Five control surfaces on the drone are each moved by a pushrod through a small lever under the surface. Design that lever: 5,000 a year.

Take the hinge line as datum, with distances aft from it along the surface's skin on the side away from the lever, and down square to that skin. The pushrod's ball link has an M2 stud, 5 mm long, with a nut behind. The stud's axis lies parallel to the hinge line, 7.3 aft and 17 down, and the ball's middle stands 3.2 mm off the lever's side. The surface offers a flat seat of 23 x 13 mm, centred 9.8 aft and 1.6 down. Two 2.2 mm tapping screws, 14 apart along the hinge line, go up through the seat into a plate on the other side.

The servo stalls at 0.3 N m on a 15 mm arm, so the rod can push or pull with 20 N. Use is outdoors, from -10 to 40 °C, with the odd knock in handling.

A rod force of 20 N acts 13.8 mm below the base, which makes 276 N mm. The lever's foot is 11.6 mm long and 3 mm thick: 276 / 67 = 4 MPa. The rod pulls 4.5 mm beside the lever's middle, which also twists it with 90 N mm. Just above the ball's hole, where it is 6.5 x 2.5 mm, that makes 90 / (0.26 x 6.5 x 2.5²) = 8.5 MPa in shear. The base is worked hardest: if the seat takes none of the 276 N mm, half goes to each screw as a twist in the base, 138 / (0.3 x 12 x 1.6²) = 15 MPa in shear. Plain PA6, moist and at 40 °C, bears some 20 MPa in shear, so it holds at the servo's stall, and it is tough when knocked. At 5,000 a year injection moulding pays, with the parting at the base.

The base is 22 x 12 x 1.6 mm and fits the seat with half a millimetre round it. Its two 2.5 mm holes lie at either side of the lever, where a screwdriver reaches them.

The lever narrows from 11.6 mm at the foot to 5 mm near the tip, as the bending does. Draft brings its thickness down to 2.5 mm at the ball. With a 1.6 mm nut that makes 4.1 mm, inside the stud's 5.

The M2 hole is drilled and tapped in a jig after moulding, because it lies across the mould's opening direction.

The model, in build123d:

```python
"""Horn."""

import math
from build123d import *

DRAFT = 2
FINE_DRAFT = 1
CLEAR_D = 2.5
PLATE_Y = 9.8
HORN_BASE, HORN_Z, HORN_T, HORN_BALL, HORN_SCREWS = (22, 12, 1.6), -1.6, 3, (7.3, -17), (-7, 7)
ROD_D = 2


def tan(degrees):
    return math.tan(math.radians(degrees))


def rect(u0, u1, v0, v1):
    return [(u0, v0), (u1, v0), (u1, v1), (u0, v1)]


def centred(size, u=0, v=0):
    return rect(u - size[0] / 2, u + size[0] / 2, v - size[1] / 2, v + size[1] / 2)


def shrunk(points, by):
    """An outline moved inward."""
    corners = [Vector(*p) for p in points]
    turn = math.copysign(1, sum(a.cross(b).Z for a, b in zip(corners, corners[1:] + corners[:1])))
    inward = [Vector(0, 0, turn).cross(b - a).normalized() for a, b in zip(corners, corners[1:] + corners[:1])]
    moved = [p + (m + n) * (by / (1 + m.dot(n))) for p, m, n in zip(corners, inward[-1:] + inward, inward)]
    return [(p.X, p.Y) for p in moved]


def wedge(points, wide, narrow, plane=Plane.XY, draft=DRAFT, true=None, r=0):
    """An outline drawn out with draft from one height over the plane to another. It has its size at the narrow end, or at "true"."""
    wires, true = [], narrow if true is None else true
    for level in (wide, narrow):
        by = (level - true) * math.copysign(tan(draft), narrow - wide)
        wire = Wire.make_polygon([(u, v, level) for u, v in shrunk(points, by)])
        wires.append(plane * (wire.fillet_2d(max(r - by, 0.3), wire.vertices()) if r else wire))
    return Solid.make_loft(wires, ruled=True)


def rounded(corners, arc=0):
    """A face from corners (u, v) or (u, v, radius). With arc, one of that radius leads from the last back to the first."""
    points = [corner[:2] for corner in corners]
    with BuildSketch(mode=Mode.PRIVATE) as outline:
        if arc:
            with BuildLine():
                Polyline(*points)
                RadiusArc(points[-1], points[0], arc)
            make_face()
        else:
            Polygon(*points, align=None)
        for u, v, r in (corner for corner in corners if len(corner) == 3):
            fillet(outline.vertices().sort_by_distance((u, v, 0))[0], r)
    return outline.sketch_local


def horn_blank():
    under, (y, z) = HORN_Z - HORN_BASE[2], HORN_BALL
    with BuildPart() as horn:
        with BuildSketch(Plane.YZ):
            add(rounded([(y - 3.4, under), (y - 2.9, z - 3, 2.4), (y + 2.1, z - 3, 2.4), (y + 8.2, under)]))
        extrude(amount=HORN_T, both=True)
        add(wedge(centred((HORN_T, 40), 0, y), under + 1, z - 4, draft=FINE_DRAFT, true=under), mode=Mode.INTERSECT)
        with BuildSketch(Plane.XY.offset(HORN_Z)):
            with Locations((0, PLATE_Y)):
                RectangleRounded(*HORN_BASE[:2], 2)
            with Locations(*((x, PLATE_Y) for x in HORN_SCREWS)):
                Circle(CLEAR_D / 2, mode=Mode.SUBTRACT)
        extrude(amount=-HORN_BASE[2])
    return horn.part


with BuildPart() as horn:
    add(horn_blank())
    with Locations(Pos(0, *HORN_BALL) * Rot(0, 90, 0)):
        Hole(ROD_D / 2)  # M2 for the ball

result = horn.part
```
